The right wheel of a robot vacuum hangs on a swinging arm that also houses its gears. 100,000 a year.

Datum: pivot axis (4 mm pin) and the robot's centre plane. Places are mm behind / above the pivot:
- Axle 55 / 4, in a bronze bush 12 across and 8 long. Tyre 70 across, 109.5 to 125.5 outboard.
- Motor 6 / 22, 24.4 across, mounting face 136.2 outboard, neck 6.4, two M2 screws 17 apart.
- Gear pins, 2 mm: 20.1 / 9.3 and 38.1 / 17.5. Gears up to 33 across.
- Gearbox cover: meets the arm 141.4 outboard, held by three 2.2 mm tapping screws at 36 / -6.8, 20.7 / 30.6 and 65.6 / 23.6.
- Spring hook: 3 / 39.5, 135 outboard, pulls 14 N rearward.
- Housing's upper stop: 26.5 above, from 79 behind, 126 to 128 outboard.
- After 32° of drop: stop and switch 7 above, 10 to 21 ahead, 126 to 132 outboard.

The wheel carries 20 N and 0.6 N m, among grit and hair.

Gear centres must hold under load, so the arm is moulded in glass-filled nylon. It forms a tray with a 1.6 mm floor, 0.7 mm outboard of the tyre, and the cover closes it.

The axle's boss reaches inboard into the wheel as far as 119.8 mm. Most of the bush then lies within the tyre's width, which shortens the overhang. The motor lies ahead of the tyre in a cup 24 mm deep, bored to 25.3 mm.

Gear pins are pressed into 1.98 mm seats. The pivot bore is 4.2 mm and straight only over its last 2.9 mm; the rest has draft.

The spring hooks through a 2.2 mm hole in an eye 2.4 mm thick, moulded in line with the pull. A flat edge behind the axle meets the upper stop. A nose ahead of the pivot turns up with the drop, and at 32° it lies flat against the lower stop and presses the switch.

A fender 2 mm thick curves behind the tyre, 1.4 mm clear, and catches what the tread throws.

The part in CadQuery (millimetres):

```python
"""Right arm. x runs rearward, y up from the ground and z outboard from the robot's centre plane; the pivot lies at x = -52, y = 31."""

import math
import cadquery as cq

DRAFT, SLIGHT, LAND = 1, 0.6, 2.9  # the usual and the least draft, and the depth of a seat that has none
THIN = 2
CASE_WALL = 1.6
SMALL_PILOT = 1.75
AXLE = (3, 35)
TYRE_D = 70
TYRE_X = 109.5
PIVOT = (-52, 31)
ARM_SWING = 32
PIVOT_D = 4
ARM_X0, ARM_X1, WHEEL_MOTOR, WHEEL_MOTOR_X = 126.2, 141.4, (-46, 53), 136.2
WHEEL_STAGES = ((0.5, 12, 64), (0.6, 14, 52), (0.8, 14, 40))  # module, pinion, wheel
LAYER_X = (138.2, 133.8, 128.2)
PIN_SEAT = 1.98
PIN_END = 0.3
FIRST_PIN_L = 14
SECOND_PIN_L = 20
ARM_SCREWS = [(-16, 24.2), (-31.3, 61.6), (13.6, 54.6)]
HOOK = (-49, 70.5)
SPRING_X = 135
EYE_R = 3.2
EYE_T = 2.4
EYE_HOLE = 2.2
FENDER_TOP = 57.5
STOP_Z = 38


def polar(r, angle, about=(0, 0)):
    return about[0] + r * math.cos(math.radians(angle)), about[1] + r * math.sin(math.radians(angle))


def bearing_of(a, b):
    return math.degrees(math.atan2(b[1] - a[1], b[0] - a[0]))


def centres(stage):
    return stage[0] * (stage[1] + stage[2]) / 2


def apex(a, ra, b, rb):
    """The point ra from a and rb from b, left of the line from a to b."""
    span = math.dist(a, b)
    return polar(ra, bearing_of(a, b) + math.degrees(math.acos((ra * ra + span * span - rb * rb) / (2 * ra * span))), a)


def swung(point, angle, about):
    return polar(math.dist(point, about), bearing_of(about, point) + angle, about)


FIRST_PIN = polar(centres(WHEEL_STAGES[0]), -42, WHEEL_MOTOR)
SECOND_PIN = apex(FIRST_PIN, centres(WHEEL_STAGES[1]), AXLE, centres(WHEEL_STAGES[2]))


def level(z):
    return cq.Workplane("XY", origin=(0, 0, z))


def narrowing(base, to, angle):
    return abs(to - base) * math.tan(math.radians(angle))


def wrap(plane, *circles, grow=0):
    """The outline of a band drawn tight round circles (centre, radius), listed anticlockwise."""
    circles = [(c, r + grow) for c, r in circles]
    runs = [bearing_of(a, b) - math.degrees(math.acos((ra - rb) / math.dist(a, b))) for (a, ra), (b, rb) in zip(circles, circles[1:] + circles[:1])]
    sketch = None
    for (c, r), come, go in zip(circles, runs[-1:] + runs, runs):
        start = polar(r, come, c)
        sketch = plane.moveTo(*start) if sketch is None else sketch.lineTo(*start)
        sketch = sketch.threePointArc(polar(r, come + (go - come) % 360 / 2, c), polar(r, go, c))
    return sketch.close()


def revolved(points, *profile):
    """A profile of (radius, height) turned about an upright axis at each point; its seam lies askew, clear of other features."""
    solid = (
        cq.Workplane("XZ")
        .polyline(profile)
        .close()
        .revolve(360, (0, 0, 0), (0, 1, 0))
        .rotate((0, 0, 0), (0, 0, 1), 97)
        .val()
    )
    return cq.Workplane("XY").pushPoints(points).eachpoint(lambda loc: solid.moved(loc))


def boss(points, d, base, to, angle=DRAFT):
    """Round bodies from height base to the other height, narrowing by the draft angle."""
    return revolved(points, (0, base), (d / 2, base), (d / 2 - narrowing(base, to, angle), to), (0, to))


def hole(points, d, mouth, floor, angle=0):
    return boss(points, d, mouth, floor, angle)


def seat(points, d, mouth, floor, land=None):
    """A bore with a lead-in chamfer. If a land is given, only that much of it, at the floor, is without draft."""
    way = math.copysign(1, floor - mouth)
    ease = 0 if land is None else (abs(floor - mouth) - land) * math.tan(math.radians(SLIGHT))
    steps = [(d / 2 + ease + 0.35, mouth), (d / 2 + ease, mouth + 0.35 * way)] + [(d / 2, floor - way * (land or 0))] * bool(land) + [(d / 2, floor)]
    return revolved(points, (0, mouth), *steps, (0, floor))


def pilot(points, d, mouth, floor):
    """A drafted hole with a lead-in chamfer."""
    return seat(points, d - 2 * narrowing(mouth, floor, SLIGHT), mouth, floor, 0)


def arm_outline(plane, grow=0):
    return wrap(plane, (PIVOT, 6), (FIRST_PIN, 18.9), (AXLE, 19.2), (ARM_SCREWS[2], 5.8), (SECOND_PIN, 18.5), (WHEEL_MOTOR, 14.4), grow=grow)


def arm_block(grow, base, to, angle):
    """The arm's outline at height base, narrowing by the draft angle to the other height."""
    first = arm_outline(level(base), grow)
    return arm_outline(first.workplane(offset=to - base), grow - narrowing(base, to, angle)).loft(ruled=True)


def motor_screws(at, pitch, angle):
    return [polar(pitch / 2, angle + a, at) for a in (90, -90)]


WHEEL_MOTOR_SCREWS = motor_screws(WHEEL_MOTOR, 17, bearing_of(WHEEL_MOTOR, FIRST_PIN))


def spring_eye(plane):
    """The spring's hook goes through the hole, and round the web behind it."""
    return wrap(plane, ((HOOK[0] - EYE_R + 1, HOOK[1] - 4.5), EYE_R + 0.4), ((HOOK[0] - EYE_R, HOOK[1]), EYE_R))


floor, fender_r = ARM_X0 + CASE_WALL, TYRE_D / 2 + 1.4
top = math.degrees(math.asin((FENDER_TOP - AXLE[1]) / (fender_r + THIN)))

arm = arm_block(0.2, ARM_X0, ARM_X1, 0.8).cut(arm_block(-CASE_WALL, ARM_X1, floor, 0.8))
web = (
    level(ARM_X0)
    .moveTo(*polar(18.6, -40, AXLE))
    .lineTo(*polar(fender_r + THIN, -32, AXLE))
    .threePointArc(polar(fender_r + THIN, 0, AXLE), polar(fender_r + THIN, top, AXLE))
    .lineTo(ARM_SCREWS[2][0] + 4.6, FENDER_TOP)
    .lineTo(*polar(18.6, 40, AXLE))
    .close()
    .extrude(floor - ARM_X0)
)
arm = arm.union(web)

# the fender
slope = narrowing(ARM_X0, TYRE_X, 0.7)
ring = (
    cq.Workplane("XZ", origin=(*AXLE, 0))
    .polyline([(-fender_r, ARM_X0), (-fender_r - THIN, ARM_X0), (-fender_r - THIN + slope, TYRE_X), (-fender_r - slope, TYRE_X)])
    .close()
    .revolve(360, (0, 0, 0), (0, 1, 0))
)
wedge = (
    level(ARM_X0)
    .polyline([AXLE, polar(60, -32, AXLE), polar(60, top - 1, AXLE)])
    .close()
    .extrude(TYRE_X - ARM_X0, taper=0.7)
)
arm = arm.union(ring.intersect(wedge))

# meets the lower stop at full drop, and presses the switch
nose = [swung((y, z), ARM_SWING, PIVOT) for y, z in ((-55, STOP_Z), (-70.5, STOP_Z), (-70.5, STOP_Z - 2.5), (-57, STOP_Z - 5))]
arm = arm.union(level(ARM_X0).polyline(nose).close().extrude(132.5 - ARM_X0, taper=0.7))

eye = spring_eye(level(SPRING_X - EYE_T / 2)).extrude(EYE_T)
eye = eye.cut(arm_outline(level(SPRING_X - EYE_T), -1).extrude(2 * EYE_T))
arm = arm.union(eye)
arm = arm.cut(hole([(HOOK[0] - EYE_R, HOOK[1])], EYE_HOLE, SPRING_X - EYE_T / 2, SPRING_X + EYE_T / 2))

arm = (
    arm.union(boss([WHEEL_MOTOR], 27.3, floor, WHEEL_MOTOR_X + CASE_WALL, SLIGHT))  # the motor's cup
    .union(boss([WHEEL_MOTOR], 28.2, floor, 112, SLIGHT))
    .cut(hole([WHEEL_MOTOR], 25.3, 112, WHEEL_MOTOR_X, 0.8))
    .cut(hole([WHEEL_MOTOR], 6.5, WHEEL_MOTOR_X, ARM_X1))
    .cut(hole(WHEEL_MOTOR_SCREWS, 2.3, WHEEL_MOTOR_X, ARM_X1))
    .union(boss([AXLE], 15.4, ARM_X0, 119.8))
    .cut(seat([AXLE], 11.96, floor, 119.8))
    .union(boss([PIVOT], 9.4, floor, ARM_X1, SLIGHT))
    .cut(seat([PIVOT], PIVOT_D + 0.2, ARM_X1, ARM_X0, LAND))
    .union(boss([FIRST_PIN], 5, floor, LAYER_X[1] - 0.3))
    .union(boss([SECOND_PIN], 5, ARM_X0, ARM_X0 - 5.4))
    .cut(seat([FIRST_PIN], PIN_SEAT, LAYER_X[1] - 0.3, ARM_X1 + PIN_END - FIRST_PIN_L))
    .cut(seat([SECOND_PIN], PIN_SEAT, floor, ARM_X1 + PIN_END - SECOND_PIN_L))
    .union(boss(ARM_SCREWS, 5, floor, ARM_X1 - 1.6))
    .cut(pilot(ARM_SCREWS, SMALL_PILOT, ARM_X1 - 1.6, floor + 3))
)

result = arm
```
